Each rear damper of a small load carrier hangs between two lugs under a frame tube. Design the lug.
- The tube runs across the vehicle; it is 30 mm wide with corners rounded to 4 mm, so its flat underside is 22 mm wide.
- The damper's bolt is M10, parallel to the tube and 74 mm below that underside, under its middle.
- The two lugs of a pair stand 30 mm apart, and the bolt clamps the damper's 29.7 mm steel sleeve between them.
- The spring pushes the pair upward with 1.1 kN at rest and 2.2 kN on a bump.
- The damper's eye is 26 mm in diameter and tilts a few degrees about the bolt.
- Road spray; welded to the frame before coating.
- 400 lugs a year.

The lug is a short column: it carries 1.1 kN on a bump, in compression. At 4 mm thick and 30 mm wide, standing free over 74 mm, it would buckle only at about 15 kN. The bolt bears on it with 1,100 / (10 × 4) = 28 MPa, which is light for S235.

The thickness also has to let the bolt close the fork. Each lug must move 0.15 mm to grip the sleeve, and that takes less than 40 N at this height, so almost all of the bolt's tension goes into the clamp.

The foot is as wide as the tube, so the weld on each face can run the full 22 mm of the flat; beyond that the tube's corners curve away from the foot. The lower end is a half circle of 15 mm radius round a 10.5 mm hole. With no bend and no thread, the laser finishes it in one cut, and the same piece serves on both sides of a damper.

The part in build123d (millimetres):

```python
"""Hanger tab, drawn upside down: its foot, welded to the tube's underside, lies on y = 0, and +y points down in the vehicle."""

from build123d import *

M10_CLEAR = 10.5
SKIN = 2
DECK_Z = 518
RAIL = 20
TUBE = 30
HALF = TUBE / 2
TOP_Z = DECK_Z - SKIN - RAIL - HALF
TAB_T = 4
DAMPER_L = 200
EYE_RISE = 21
SWING_TUBE_Z = 151
SWING_TUBE = 40
REAR_FOOT_Z = SWING_TUBE_Z + SWING_TUBE / 2 + EYE_RISE
REAR_HEAD_Z = REAR_FOOT_Z + DAMPER_L
rise = TOP_Z - HALF - REAR_HEAD_Z
width = TUBE
hole = M10_CLEAR
thick = TAB_T

with BuildPart() as lug:
    with BuildSketch():
        Rectangle(width, rise, align=(Align.CENTER, Align.MIN))
        with Locations((0, rise)):
            Circle(width / 2)
            Circle(hole / 2, mode=Mode.SUBTRACT)
    extrude(amount=thick / 2, both=True)

result = lug.part
```
